An open-fronted box holds sealed valves on a 292 × 356 mm mounting plate, about 7 kg in all. Sizes in mm are from the middle of its back: x right, y up, z forward. It hangs on M6 screws at x −80 and 40, y ±146. Tube and cable fittings are M20 unless noted, with nuts 24 across flats, or 30 for M25:

- Top (x, z): M25 at 0, 80; −80, 80; −38, 80; 38, 50; 70, 72.
- Left (y, z): 30, 86.
- Bottom (x, z): −132, 76; −88, 76; −54, 80; 50, 53; 112, 76.

A moulded cover, made to suit, slips over the front 17 mm. Its inside corners have a radius of about 22, and its screws enter press-in M4 nuts, for 5.4 holes, in both side walls at y ±130, z 113. It works in dry, dusty halls; 120 a year.

At 120 a year a drawing tool can't pay, so the box is laser cut with all its holes and folded from one sheet of 1.5 mm DC01, then painted. The valves are sealed themselves, so the corners can stay unwelded, with a 0.5 mm gap.

It is 314 mm wide and 379 mm high, which leaves about 10 mm round the mounting plate. The walls are 122 mm deep. The outermost fitting is at 86 mm and its nut reaches to 100 mm, clear of the cover's edge at 105 mm.

The cover has round corners and the folded box has square ones. Beyond 104 mm the walls therefore stop 20 mm short of each corner, so the cover slides on. The inside bend radius equals the sheet's thickness.

CAD program (build123d, mm):

```python
"""Cabinet."""

from build123d import *

LOW = (Align.CENTER, Align.CENTER, Align.MIN)
HIGH = (Align.CENTER, Align.CENTER, Align.MAX)
CLEAR = {4: 4.5, 5: 5.5, 6: 6.6, 8: 9, 10: 11, 12: 13.5, 16: 17.5}


def grid(xs, ys):
    return [(x, y) for x in xs for y in ys]


def both(size):
    return -size, size


CABINET_X = 20
CABINET_W, CABINET_H, CABINET_D, CABINET_T, CABINET_BEND = 314, 379, 122, 1.5, 1.5
CABINET_NOTCH = 20
CABINET_LAP = 104
DOOR_SCREW_Y = 130
DOOR_SCREW_Z = 113
SADDLE_Z = 146
SADDLE_SCREW_X = 60
CABINET_SCREWS = grid([x - CABINET_X for x in both(SADDLE_SCREW_X)], both(SADDLE_Z))
GLAND_D, BUNDLE_GLAND_D = 20, 25  # M20 x 1.5, M25 x 1.5
BUNDLE_GLAND = (0, 80)  # along the wall, and out from the back
TOP_GLANDS = ((-38, 80), (38, 50), (70, 72), (-80, 80))  # control cable, receiver, rod lock, ejector
LEFT_GLANDS = ((30, 86),)  # suction valve
BOTTOM_GLANDS = ((-132, 76), (112, 76))  # slew brake, lock valve
BULKHEADS, DRAIN = ((-88, 76), (-54, 80)), (50, 53)  # air in, cylinder; drain


def holes(d, places):
    """Through holes along z."""
    with Locations(*places):
        Hole(d / 2)


def blind(d, depth, places):
    with Locations(*places):
        Cylinder(d / 2, depth, align=HIGH, mode=Mode.SUBTRACT)


def facing(origin, out, x_dir=None):
    """A place on a face, with its z pointing out of it."""
    return Plane(origin=origin, x_dir=x_dir, z_dir=out).location


def on_top(places, z):
    return [Pos(x, y, z) for x, y in places]


def cabinet_wall(wall, places, inside=False):
    """Places on a wall of the cabinet, which is named by the way that it faces."""
    half = (CABINET_W if wall[0] else CABINET_H) / 2 - CABINET_T * inside
    out = Vector(*wall) * (-1 if inside else 1)
    return [facing((wall[0] * half, along, z) if wall[0] else (along, wall[1] * half, z), out, (0, 0, 1)) for along, z in places]


TOP, BOTTOM, LEFT, RIGHT = (0, 1), (0, -1), (-1, 0), (1, 0)
DOOR_SCREWS = grid(both(DOOR_SCREW_Y), (DOOR_SCREW_Z,))
CABINET_HOLES = [(TOP, BUNDLE_GLAND_D + 0.4, [BUNDLE_GLAND]), (TOP, GLAND_D + 0.4, TOP_GLANDS), (LEFT, GLAND_D + 0.4, LEFT_GLANDS),
                 (BOTTOM, GLAND_D + 0.4, [*BOTTOM_GLANDS, *BULKHEADS, DRAIN]), (LEFT, 5.4, DOOR_SCREWS), (RIGHT, 5.4, DOOR_SCREWS)]
CORNER_GAP = 0.5

fold = CABINET_BEND + CABINET_T
with BuildPart() as cabinet:
    for plane, across, along, short in ((Plane.XZ, CABINET_W, CABINET_H, 0), (Plane.YZ, CABINET_H, CABINET_W, CABINET_T + CORNER_GAP)):
        with BuildSketch(plane) as channel:  # the back and two walls
            RectangleRounded(across, 2 * CABINET_D, fold, align=(Align.CENTER, Align.MIN))
            with Locations((0, CABINET_T)):
                RectangleRounded(across - 2 * CABINET_T, 2 * CABINET_D, CABINET_BEND, align=(Align.CENTER, Align.MIN), mode=Mode.SUBTRACT)
            Rectangle(across, CABINET_D, align=(Align.CENTER, Align.MIN), mode=Mode.INTERSECT)
        extrude(amount=along / 2 - fold, both=True)
        with BuildSketch(plane):  # above the bends the walls run on to the corners
            with Locations(*grid(both((across - CABINET_T) / 2), (fold + CABINET_T,))):
                Rectangle(CABINET_T, CABINET_D - fold - CABINET_T, align=(Align.CENTER, Align.MIN))
        extrude(amount=along / 2 - short, both=True)
    with Locations(*on_top(grid(both(CABINET_W / 2), both(CABINET_H / 2)), CABINET_LAP)):  # room for the cover's round corners
        Box(2 * CABINET_NOTCH, 2 * CABINET_NOTCH, CABINET_D, align=LOW, mode=Mode.SUBTRACT)
    holes(CLEAR[6], CABINET_SCREWS)
    for wall, d, places in CABINET_HOLES:
        blind(d, CABINET_T, cabinet_wall(wall, places))

result = cabinet.part
```
